Inside the dry tail of an underwater vehicle, a servo's arm turns a rudder's arm through this part, one to one over ±35°. Both arms are 18 mm long and their pivots lie 84 mm apart; the rudder's arm lies below and the servo's above, with 3.2 mm between their faces, and each joint is a shoulder screw with a Ø4 shoulder 3.2 mm long and an M3 thread, the lower one screwed into the rudder's arm and the upper one passing down through the servo's. The servo stalls at 3.2 N m. Make 200 a year.

At 35° the arm's lever shrinks to 18 × cos 35° = 14.7 mm, so the stalled servo pushes or pulls with 3.2/0.0147 = 217 N. A flat strip carries that, laser-cut from 3 mm brass, which runs well on stainless pins and leaves 0.1 mm to each arm.

The two eyes differ. The lower screw is fixed in the rudder's arm, so that eye is reamed to 4 mm and turns on the shoulder. The upper screw comes down through the servo's arm, so the other eye is tapped M3 and holds it. Both are Ø9, joined by a bar 6 mm wide.

The reamed eye has 5 x 3 mm left, or 14 MPa. The tapped end works harder, as the servo's arm pulls 3.1 mm above the strip's middle: 0.67 N m on 9 mm³ is 75 MPa, 87 MPa with the pull. Pushed, the strip would buckle only near 2 kN.

The part in FreeCAD (millimetres):

```python
"""Link. Origin: its underside, at the tiller's pin."""

import FreeCAD as App
import Part
from FreeCAD import Vector

LINK_L = 84
LINK_T = 3
LINK_W = 6
ARM_R = 4.5
LINK_PIN_D = 4


def drilled(shape, places, d, depth):
    for place in places:
        shape = shape.cut(Part.makeCylinder(d / 2, depth, place - Vector(0, 0, depth)))
    return shape


bar = Part.makeBox(LINK_L, LINK_W, LINK_T, Vector(-LINK_L, -LINK_W / 2, 0))
ends = [Part.makeCylinder(ARM_R, LINK_T, Vector(x, 0, 0)) for x in (0, -LINK_L)]
link = bar.multiFuse(ends).removeSplitter()
link = drilled(link, [Vector(0, 0, LINK_T)], LINK_PIN_D, LINK_T)
link = drilled(link, [Vector(-LINK_L, 0, LINK_T)], 3, LINK_T)

result = link
Part.show(result)
```
